This piston carries a holding magnet to and from the closed face of a pick-up head. Measure rearwards from the piston's front shoulder, with the magnet forward. The 18 mm bore ends in a stop floor at 30.4 mm; travel is 23 mm. Behind the floor a 12 mm pocket runs to 44.9 mm and seats a coil spring, 9.6 mm inside, that pushes the piston forward. A 9 mm way follows, then a 6 mm bore from 52.3 to 80.4 mm. All bores are hard-anodised aluminium.

Air for the back stroke arrives at the rear of the 6 mm bore and must reach the piston's front. Air for the forward stroke enters behind the piston, and the two must not mix. The magnet's steel cup sits on the front; its 1.5 mm base has a 6 mm hole, open through the magnet. Pressure reaches 8 bar. We need twelve a year.

Air has to get from the tail to the front, so piston and hollow rod are one turned piece. Brass cuts clean seal grooves and is non-magnetic, which leaves the field to the steel cup.

The head is 7.4 mm long, the 30.4 mm to the floor less 23 mm of travel. At 17.65 mm across it clears the bore; a PTFE ring guides it and an O-ring behind seals it. The 5.85 mm rod ends at 56 mm. Its seal groove starts at 53.5 mm, already inside the 6 mm bore when forward, and the rod's end stops 1.4 mm short of the bore's end when back.

The air way is 4 mm from the front but 2.5 mm at the tail. Under the seal groove's 4.1 mm floor, 4 mm would leave hardly any wall; 2.5 mm leaves 0.8 mm. A 9 mm boss, 8 mm long, centres the spring, and a 5.9 mm spigot centres the cup.

The part in FreeCAD (millimetres):

```python
"""Head piston."""

import FreeCAD as App
import Part
from FreeCAD import Vector

POINT = 0.3  # height of a 118 degree drill point, in diameters
LEAD = 0.5  # lead-in chamfer of seats and spigots
SMALL_LEAD = 0.3
FREE_RUN = 0.1  # play of what another face already guides
UP = Vector(0, 0, 1)
DOWN = Vector(0, 0, -1)
HEAD_BORE = 18
HEAD_PISTON_L = 7.4
HEAD_ROD_D, HEAD_ROD_L, HEAD_ROD_SEAL_AT, CUP_SPIGOT_D = 6, 56, 53.5, 6
ROD_WAY_D, ROD_WAY_DEPTH, TAIL_WAY_D, TAIL_WAY_DEPTH = 4, 36, 2.5, 22  # the release air passes through the rod
CUP_BASE = 1.5
GLUE_GAP = 0.1
HEAD_RING_AT, HEAD_SEAL_AT = 0.8, 4.3
SPRING_BOSS_D, SPRING_BOSS_L = 9, 8  # a boss on the piston centres the spring and keeps it straight
HEAD_SEAL = (15.5, 1.5, 15.4, 2)
TAIL_SEAL = (4.2, 1.1, 4.1, 1.5)
HEAD_RING = (18, 1, 15.92, 2.5)
PISTON_GAP = 0.35


def hole(d, depth, z, inward):
    """A hole of full diameter to depth, with the drill's point."""
    start = Vector(0, 0, z)
    bore = Part.makeCylinder(d / 2, depth, start, inward)
    tip = Part.makeCone(d / 2, 0, POINT * d, start + inward * depth, inward)
    return bore.fuse(tip)


def turned(*profile):
    """Revolves a half section of (diameter, z) about z."""
    points = [Vector(d / 2, 0, z) for d, z in profile]
    face = Part.Face(Part.makePolygon(points + points[:1]))
    solid = face.revolve(Vector(0, 0, 0), UP, 360)
    if solid.Volume < 0:
        solid.reverse()
    return solid


def groove(seal, at, d):
    """The groove of an O-ring or guide ring from z = at, in a face of diameter d."""
    floor, width = seal[2:]
    base = Vector(0, 0, at)
    return Part.makeCylinder((d + 1) / 2, width, base).cut(Part.makeCylinder(floor / 2, width, base))


HEAD_PISTON_D, TAIL_D, CUP_SPIGOT_L = HEAD_BORE - PISTON_GAP, HEAD_ROD_D - 1.5 * FREE_RUN, CUP_BASE - GLUE_GAP
HEAD_PISTON_FRONT = [(CUP_SPIGOT_D - GLUE_GAP - 2 * SMALL_LEAD, -CUP_SPIGOT_L), (CUP_SPIGOT_D - GLUE_GAP, SMALL_LEAD - CUP_SPIGOT_L), (CUP_SPIGOT_D - GLUE_GAP, 0), (HEAD_PISTON_D, 0)]
SPRING_BOSS_END = HEAD_PISTON_L + SPRING_BOSS_L
HEAD_PISTON_REAR = [(TAIL_D - 2 * SMALL_LEAD, HEAD_ROD_L), (TAIL_D, HEAD_ROD_L - SMALL_LEAD), (TAIL_D, SPRING_BOSS_END),
                    (SPRING_BOSS_D - 4 * LEAD, SPRING_BOSS_END), (SPRING_BOSS_D, SPRING_BOSS_END - 2 * LEAD), (SPRING_BOSS_D, HEAD_PISTON_L),
                    (HEAD_PISTON_D - 2 * SMALL_LEAD, HEAD_PISTON_L), (HEAD_PISTON_D, HEAD_PISTON_L - SMALL_LEAD)]

piston = turned((0, -CUP_SPIGOT_L), *HEAD_PISTON_FRONT, *reversed(HEAD_PISTON_REAR), (0, HEAD_ROD_L))
piston = piston.cut(groove(HEAD_RING, HEAD_RING_AT, HEAD_BORE))
piston = piston.cut(groove(HEAD_SEAL, HEAD_SEAL_AT, HEAD_BORE))
piston = piston.cut(groove(TAIL_SEAL, HEAD_ROD_SEAL_AT, HEAD_ROD_D))
piston = piston.cut(hole(ROD_WAY_D, ROD_WAY_DEPTH, -CUP_SPIGOT_L, UP))
piston = piston.cut(hole(TAIL_WAY_D, TAIL_WAY_DEPTH, HEAD_ROD_L, DOWN))

result = piston.removeSplitter()
Part.show(result)
```
